Each wheel of a breaker's racking truck turns on its own short axle, fixed to the truck's side wall. Datum: the wall's outer face.

- Wall: 3 mm steel with a 12.2 mm hole. Inside it come a washer 2.5 mm thick and an M12 lock nut 14.4 mm high.
- Wheel: its bronze bush has a 16 mm bore and is 20 mm long. Outside the bush, the wheel has a recess 26 mm across and 5 mm deep. The wheel needs about 1 mm of end float.
- Outer limit: nothing may stand more than 25 mm out, because the wheel itself must set the truck's width.
- The axle must be held and its nut tightened from the same side, inside the truck.

The rail carries the wheel 15 mm outside the wall, with up to 1.5 kN as the breaker's contacts engage. Motion is slow, by hand crank, indoors. The truck has four; plan on 8,000 a year.

At 8,000 a year, a headed blank saves turning a 23 mm head down to a 12 mm thread. The axle is cold-headed from C45, its thread is rolled, its journal ground, and it is blackened.

The journal is 15.94 mm, a running fit in the 16 mm bush, and 21.2 mm long, which gives the 20 mm bush 1.2 mm of float. Its inner shoulder clamps against the wall, so tightening the nut can't pinch the wheel. The head, 23 mm across, holds the wheel on and ends 24.5 mm out, inside the recess.

The M12 shank is 23 mm long. Wall, washer and nut take 19.9 mm of it. A 5 mm hexagon socket in its tip holds the axle while the nut is turned, so both tools work from inside.

If the thread's root took all the bending, it would see 1,500 × 15 / (π × 9.85³ / 32) = 240 MPa, which C45 bears. The clamped shoulder relieves it.

CAD program (CadQuery, mm):

```python
"""Wheel axle."""

from math import sqrt
import cadquery as cq

WHEEL_W = 25
AXLE_D = 16
WHEEL_AXLE = (-23, (12, 0), (AXLE_D - 0.06, WHEEL_W - 3.8), (23, WHEEL_W - 0.5))  # tip, then diameter and end of thread, journal and head
AXLE_KEY, AXLE_SOCKET = 5, 5  # hexagon socket in the tip, which holds the axle while its nut is turned

start, *steps = WHEEL_AXLE

axle = cq.Workplane("XY")
z = start
for d, end in steps:
    axle = axle.union(cq.Workplane("XY", origin=(0, 0, z)).circle(d / 2).extrude(end - z))
    z = end

# chamfered at both ends
axle = axle.faces("<Z or >Z").edges().chamfer(1)

socket = (
    cq.Workplane("XY", origin=(0, 0, start))
    .polygon(6, 2 * AXLE_KEY / sqrt(3))
    .extrude(AXLE_SOCKET)
)

result = axle.cut(socket)
```
